In the claw of a hand-powered toy arm, this part steadies an upright square shaft, 3.175 mm across flats with 0.6 mm corner radii, just below a pinion that pushes it sideways with about 20 N. Measured from the shaft's axis, a post stands 6.35 mm to either side on one line; each ends in a snap peg made for a 4.2 mm hole with a recess 5.4 mm wide and 1 mm deep at both ends, through a thickness of 6.15 mm, and 6.55 mm lies between the posts' ends and the pinion. It runs dry indoors, children take it apart and rebuild it, and 100,000 are needed a year.

Three holes in a row do the whole job: the outer two take the pegs, and the shaft turns in the middle one. The shaft measures 4.0 mm across its rounded corners, so the same 4.2 mm hole serves as its bearing. It bears there on its rounded corners only. With 20 N on one corner, 4.15 mm long between the recesses, the contact in ABS is about 0.09 mm wide and its pressure peaks near 70 MPa. Under such a line a plastic begins to yield at about 1.8 times its yield stress: some 72 MPa for ABS, which leaves no margin for dry rubbing, and some 117 MPa for acetal, where the peak is about 76 MPa. So the part is moulded in acetal, which also wears less when it runs dry on a shaft.

Injection moulding suits the volume, and a mould parted at mid-thickness needs no slides. The outline is a slot 24.9 × 12.2 mm, 6.15 mm thick. With holes only 6.35 mm apart there is little room for coring, so small wedges sit between the holes and a curved groove runs round each end. Both are sunk from the two faces and leave a 1.5 mm web, which keeps the ends from sinking. The recesses of neighbouring holes still have 0.95 mm of plastic between them.

The model, in build123d:

```python
"""Beam 1x2. The origin is in the middle of one outer hole, at mid-thickness; the holes run along X, and the shaft's axis is at X = 6.35."""

from functools import cache
from math import atan2, degrees
from build123d import *

P = 12.7
LAYER = 6.35
PLAY = 0.2  # a beam is this much thinner than its layer, so that neighbours turn freely
T = LAYER - PLAY
HALF = 6.1  # from a hole to the beam's edge
HOLE = 4.2
SEAT, SEAT_DEPTH = 5.4, 1.0  # counterbore for a pin's flange or barb
WEB = 1.5
NOTCH = 0.3
DRAFT = 1
POCKETS = {  # right half of each pocket, from the middle between two holes
    "edge": [(2.45, 0.6), (2.45, 1.9), (5.2, 4.7)],
    "wide": [(2.45, -2.45), (2.45, 1.9), (5.2, 4.7)],
    "cell": [(2.45, 0.6), (2.45, 2.45)],
    "inner": [(2.45, 0.6), (2.45, 4.7)],
    "wedge": [(0.7, 3.1), (2.0, 4.7)],
}
GROOVE_R, GROOVE_W, GROOVE_ARCS = 4.4, 1.05, {"end": 120, "corner": 70}


def heading(a, b):
    way = Vector(b) - Vector(a)
    return degrees(atan2(way.Y, way.X))


def drafted(outline, plane, depth, angle=DRAFT):
    """The outline drawn out from a plane, its walls leaning in by the draft."""
    with BuildPart() as body:
        with BuildSketch(plane):
            add(outline)
        extrude(amount=depth)
        ends = body.faces().sort_by(Axis(plane.origin, plane.z_dir))
        draft(ends[1:-1], plane, angle)
    return body.part


def downward(z):
    return Plane((0, 0, z), x_dir=(-1, 0, 0), z_dir=(0, 0, -1))


@cache
def pin_hole():
    with BuildPart() as tool:
        Cylinder(HOLE / 2, T)
        with Locations((0, 0, T / 2), (0, 0, -T / 2)):
            Cylinder(SEAT / 2, 2 * SEAT_DEPTH)
    return tool.part


@cache
def pocket(kind):
    """One of the pockets that core a beam out, as it is sunk into the upper face."""
    with BuildSketch() as outline:
        if kind in GROOVE_ARCS:
            SlotArc(CenterArc((0, 0), GROOVE_R, 90 - GROOVE_ARCS[kind] / 2, GROOVE_ARCS[kind]), GROOVE_W)
        else:
            Polygon(*POCKETS[kind], *[(-x, y) for x, y in reversed(POCKETS[kind])], align=None)
    return drafted(outline.sketch, downward(T / 2 + 0.1), (T - WEB) / 2 + 0.1)


def blank(outline, notches=()):
    """The outline, drafted both ways from the parting plane, with its edge notched."""
    with BuildSketch() as edge:
        add(outline)
        if notches:
            with Locations(*[at * Pos(0, NOTCH) for at in notches]):
                RegularPolygon(2 * NOTCH, 4, mode=Mode.SUBTRACT)
    with BuildPart() as body:
        add(drafted(edge.sketch, Plane.XY, T / 2))
        mirror(about=Plane.XY)
    return body.part


def gridded(outline, holes, pockets, notches):
    """A beam or plate with its pin holes, and the same pockets in both faces."""
    with BuildPart() as body:
        add(blank(outline, notches))
        add([Pos(hole) * pin_hole() for hole in holes] + [at * Rot(0, face, 0) * pocket(kind) for kind, at in pockets for face in (0, 180)], mode=Mode.SUBTRACT)
    return body.part


def beam(path, pads=()):
    """A beam one hole wide, through holes given in pitches; pads are faces added to its outline."""
    holes = [Vector(point) * P for point in path]
    spans = list(zip(holes, holes[1:]))
    turns = [0, *[(heading(*b) - heading(*a) + 180) % 360 - 180 for a, b in zip(spans, spans[1:])], 0]
    corners = [holes[0], *[hole for hole, turn in zip(holes, turns) if abs(turn) > 1], holes[-1]]
    pockets = [("end", Pos(a) * Rot(0, 0, heading(b, a) - 90)) for a, b in (holes[:2], holes[:-3:-1])]
    notches = []
    for k, (a, b) in enumerate(spans):
        for side in (1, -1):
            at = Pos((a + b) / 2) * Rot(0, 0, heading(a, b) + 90 - 90 * side)
            bend = max(side * turns[k], side * turns[k + 1])
            if (b - a).length < 0.75 * P:
                pockets.append(("wedge", at))
                continue
            pockets.append(("cell" if bend > 75 else "inner" if bend > 1 else "edge", at))
            if bend < 75:
                notches.append(at * Pos(0, HALF))
    with BuildSketch() as outline:
        for a, b in zip(corners, corners[1:]):
            with Locations((a + b) / 2):
                SlotCenterToCenter((b - a).length, 2 * HALF, heading(a, b))
        for pad in pads:
            add(pad)
    return gridded(outline.sketch, holes, pockets, notches)


count = 2
middle_hole = True

result = beam([(u, 0) for u in sorted([*range(count), *[(count - 1) / 2] * middle_hole])])
```
